- Carries a servo motor's rear bearing, encoder and cable connector. Datum: front joint face, z rearward, y up.
- Stator housing in front: 81 H7 bore 12.5 mm deep, 78 x 1.5 O-ring, M4 threads at x ±40, y ±23, 3 mm pin at (23, -40).
- Bearing 35 x 11, z = 14.5 to 25.5, clamped from behind by a 49.6 mm ring on three M3 screws, 42 mm circle. Shaft in front: 19 mm.
- Encoder: 65 mm flange seated at z = 33.5, three M4 on a 57 mm circle; plugs reach z = 62.5.
- Cover at z = 63: 78 mm spigot with O-ring, four M3 on a 95 mm circle.
- On top, y = 45.65: two 25.8 mm square fittings at x ±14, z = 17.5, four M2.5 each on a 28 mm circle.
- Four 1.9 mm power leads, one for earth, loop round the shaft ahead of the bearing; they and the encoder's lead rise to a fitting. A 1.8 mm sensor lead runs from the encoder forward past the bearing to the winding.
- Bearing loads: 80 N radial, 150 N rearward. IP64.
- 4,000 a year.

The leads must pass the bearing wall lengthwise, so I extrude the profile in 6063-T6 with two 13 mm wide windows in it. The rest is turned from both ends, milled and drilled.

The outside is 91.3 mm across flats with corners on a 106 mm circle. In front, a ring-shaped room 72 mm across takes the loop of leads. A 37 mm neck inside it keeps them off the shaft. The earth screw's M4 thread is in its floor.

The bearing seat is 10.8 mm deep, so the bearing stands 0.2 mm out and its ring really clamps it. Encoder register and a 78 mm room follow behind. Two 17 mm ports, 20 mm deep, drop from the top into the windows.

The long M4 screws sit in 22.5 mm deep bores under the cover, outside the O-rings.

The model, in FreeCAD:

```python
"""Rear housing. z = 0 is its front joint face; names in _AT count from the motor's mounting face, 135.5 further forward."""

import math

import FreeCAD as App
import Part
from FreeCAD import Vector

FRAME = 91.3
FLANGE_T = 11
HOUSING_L = 124.5
REAR_L = 63
REAR_AT = FLANGE_T + HOUSING_L
HALF = FRAME / 2
REAR_CORNER_D = 106
REAR_EDGE_R = 1
LEAD_IN = 0.5
EDGE_BREAK = 0.3
REGISTER_D = 81
SPIGOT_L = 5
SPIGOT_PLAY = 0.03
GLAND_DEPTH = 1.15
GLAND_W = 2.1
GLAND_LAND = 1.6  # shoulder to groove
MOUTH_L, MOUTH_W = 0.9, 0.4  # lead-in for an O-ring
PITCH = {2.5: 0.45, 3: 0.5, 4: 0.7, 5: 0.8}
CLEAR = {2.5: 2.9, 3: 3.4, 4: 4.5, 5: 5.5}
THREAD_DEPTH = {2.5: 6.5, 3: 8, 4: 11, 5: 13}
DRILL_DEPTH = {2.5: 8, 3: 10, 4: 13.5, 5: 16}
TIE_X, TIE_Y = 40, 23
TIE_SPOTS = [(x, y) for y in (TIE_Y, -TIE_Y) for x in (-TIE_X, TIE_X)]
TIE_BORE_D = 8
REAR_BORE_DEPTH = 22.5
PIN_SPOT = (TIE_Y, -TIE_X)  # clocking pin at each end of the stator housing
PIN_SOCKET_D = 3.3
PIN_SOCKET_DEPTH = 5
BEARING_D = 35
BEARING_W = 11
REAR_BEARING_AT = 150
CLIP_AT = REAR_BEARING_AT + BEARING_W
RETAINER_CIRCLE_D = 42
RETAINER_SCREW_ANGLE = 90
RETAINER_ROOM_D = 50
RETAINER_NIP = 0.2  # the rear bearing stands so far out of its seat, and the retainer clamps it without play
LEAD_ROOM_D = 72
GUARD_D = 37  # a neck round the shaft, which keeps the loop of the leads off it
WALL_AT = REAR_BEARING_AT - 3
WALL_BORE_D = 30
ENCODER_AT = 169
ENCODER_D = 65
ENCODER_REGISTER_L = 2.5
ENCODER_ROOM_D = 78
WINDOW_W = 13
WINDOW_LOW, WINDOW_HIGH = 23.5, 27  # heights of its two centres
EARTH_SPOT = (-29, 0)
PORT_X = 14
PORT_AT = REAR_AT + 17.5
PORT_D, PORT_DEPTH = 17, 20
FOOT_CIRCLE_D = 28
MARK_X, MARK_AT, MARK_D = 24.5, REAR_AT + 2.5, 2.5  # small blind hole in the top, just ahead of the fitting at x = 14
MARK_DEPTH = 3
COVER_CIRCLE_D = 95
ENCODER_CIRCLE_D = 57
ENCODER_SCREW_ANGLE = 30
UP, DOWN, INWARD = Vector(0, 0, 1), Vector(0, 0, -1), Vector(0, -1, 0)


def turned(points):
    """The solid turned about the z axis from a closed outline through points (diameter, z)."""
    outline = [Vector(d / 2, 0, z) for d, z in points]
    face = Part.Face(Part.makePolygon(outline + outline[:1]))
    return face.revolve(Vector(0, 0, 0), UP, 360)


def on_circle(diameter, count, start):
    """Evenly spaced spots on a circle, from the angle start."""
    angles = [math.radians(start + i * 360 / count) for i in range(count)]
    return [(diameter / 2 * math.cos(a), diameter / 2 * math.sin(a)) for a in angles]


def tapped_hole(size, at, way):
    """The drill and the thread of a blind tapped hole."""
    return [Part.makeCylinder((size - PITCH[size]) / 2, DRILL_DEPTH[size], at, way),
            Part.makeCylinder(size / 2, THREAD_DEPTH[size], at, way)]


def spigot_points(register_d, root, way):
    """Outline of a spigot from its shoulder at root to its tip, with the O-ring's groove."""
    d, floor = register_d - SPIGOT_PLAY, register_d - 2 * GLAND_DEPTH
    steps = [(d, 0), (d, GLAND_LAND), (floor, GLAND_LAND), (floor, GLAND_LAND + GLAND_W), (d, GLAND_LAND + GLAND_W),
             (d, SPIGOT_L - LEAD_IN), (d - 2 * LEAD_IN, SPIGOT_L)]
    return [(across, root + way * along) for across, along in steps]


def rear_block():
    """The eight-sided block of the rear housing: four flats and four arcs."""
    block = Part.makeBox(FRAME, FRAME, REAR_L, Vector(-HALF, -HALF, 0))
    block = block.common(Part.makeCylinder(REAR_CORNER_D / 2, REAR_L))
    corners = [e for e in block.Edges if abs(e.BoundBox.ZLength - REAR_L) < 0.01]
    return block.makeFillet(REAR_EDGE_R, corners)


def window(x):
    """A cable window through the bearing wall, under the port at x."""
    r = WINDOW_W / 2
    a, b = Vector(x + r, WINDOW_LOW, -REAR_L), Vector(x + r, WINDOW_HIGH, -REAR_L)
    c, d = Vector(x - r, WINDOW_HIGH, -REAR_L), Vector(x - r, WINDOW_LOW, -REAR_L)
    outline = Part.Wire([
        Part.LineSegment(a, b).toShape(),
        Part.Arc(b, Vector(x, WINDOW_HIGH + r, -REAR_L), c).toShape(),
        Part.LineSegment(c, d).toShape(),
        Part.Arc(d, Vector(x, WINDOW_LOW - r, -REAR_L), a).toShape(),
    ])
    return Part.Face(outline).extrude(Vector(0, 0, 2 * REAR_L))


def corner_break_points():
    """The broken edge of the rear housing's corners, which stand free over grooves in the stator housing's corners, as (diameter, z)."""
    return [(REAR_CORNER_D - 2 * EDGE_BREAK, 0), (REAR_CORNER_D + 2 * EDGE_BREAK, 2 * EDGE_BREAK)]


def lead_room_points():
    """The ring-shaped hollow in the rear housing's front, between its spigot and its guard, as (diameter, z)."""
    c, wall = EDGE_BREAK, WALL_AT - REAR_AT
    return [(LEAD_ROOM_D + 2 * c, -SPIGOT_L), (LEAD_ROOM_D, c - SPIGOT_L), (LEAD_ROOM_D, wall), (GUARD_D, wall), (GUARD_D, c - SPIGOT_L), (GUARD_D - 2 * c, -SPIGOT_L)]


def guard_bore_points():
    """The shaft's way in, as (diameter, z)."""
    return [(WALL_BORE_D + 2 * LEAD_IN, -SPIGOT_L), (WALL_BORE_D, LEAD_IN - SPIGOT_L)]


def encoder_room_points():
    """From the rear face inward: encoder room, encoder register, the retainer's room and the bearing seat, as (diameter, z)."""
    seat, floor, encoder = REAR_BEARING_AT - REAR_AT, CLIP_AT - RETAINER_NIP - REAR_AT, ENCODER_AT - REAR_AT
    room = encoder + ENCODER_REGISTER_L
    return [(ENCODER_ROOM_D + 2 * MOUTH_W, REAR_L), (ENCODER_ROOM_D, REAR_L - MOUTH_L), (ENCODER_ROOM_D, room), (ENCODER_D + 2 * LEAD_IN, room),
            (ENCODER_D, room - LEAD_IN), (ENCODER_D, encoder), (RETAINER_ROOM_D + 2 * EDGE_BREAK, encoder), (RETAINER_ROOM_D, encoder - EDGE_BREAK), (RETAINER_ROOM_D, floor),
            (BEARING_D + 2 * LEAD_IN, floor), (BEARING_D, floor - LEAD_IN), (BEARING_D, seat), (WALL_BORE_D, seat)]


wall, encoder = WALL_AT - REAR_AT, ENCODER_AT - REAR_AT
housing = rear_block()
housing = housing.cut(turned([*corner_break_points(), (corner_break_points()[-1][0], 0)]))
housing = housing.fuse(turned([(0, 0), *spigot_points(REGISTER_D, 0, -1), (0, -SPIGOT_L)])).removeSplitter()
housing = housing.cut(turned([(0, -SPIGOT_L), *guard_bore_points(), *encoder_room_points()[::-1], (0, REAR_L)]))
housing = housing.cut(turned(lead_room_points()))
for x in (-PORT_X, PORT_X):
    housing = housing.cut(window(x))

holes = []
for x in (-PORT_X, PORT_X):
    z = PORT_AT - REAR_AT
    holes.append(Part.makeCylinder(PORT_D / 2, PORT_DEPTH, Vector(x, HALF, z), INWARD))
    for dx, dz in on_circle(FOOT_CIRCLE_D, 4, 45):
        holes += tapped_hole(2.5, Vector(x + dx, HALF, z + dz), INWARD)
holes.append(Part.makeCylinder(MARK_D / 2, MARK_DEPTH, Vector(MARK_X, HALF, MARK_AT - REAR_AT), INWARD))
for x, y in TIE_SPOTS:
    holes.append(Part.makeCylinder(CLEAR[4] / 2, REAR_L + 1, Vector(x, y, -1)))
    holes.append(Part.makeCylinder(TIE_BORE_D / 2, REAR_BORE_DEPTH, Vector(x, y, REAR_L), DOWN))
for x, y in on_circle(COVER_CIRCLE_D, 4, 45):
    holes += tapped_hole(3, Vector(x, y, REAR_L), DOWN)
for x, y in on_circle(ENCODER_CIRCLE_D, 3, ENCODER_SCREW_ANGLE):
    holes += tapped_hole(4, Vector(x, y, encoder), DOWN)
for x, y in on_circle(RETAINER_CIRCLE_D, 3, RETAINER_SCREW_ANGLE):
    holes += tapped_hole(3, Vector(x, y, CLIP_AT - RETAINER_NIP - REAR_AT), DOWN)
holes += tapped_hole(4, Vector(*EARTH_SPOT, wall), UP)
holes.append(Part.makeCylinder(PIN_SOCKET_D / 2, PIN_SOCKET_DEPTH, Vector(*PIN_SPOT, 0), UP))
for hole in holes:
    housing = housing.cut(hole)

result = housing
Part.show(result)
```
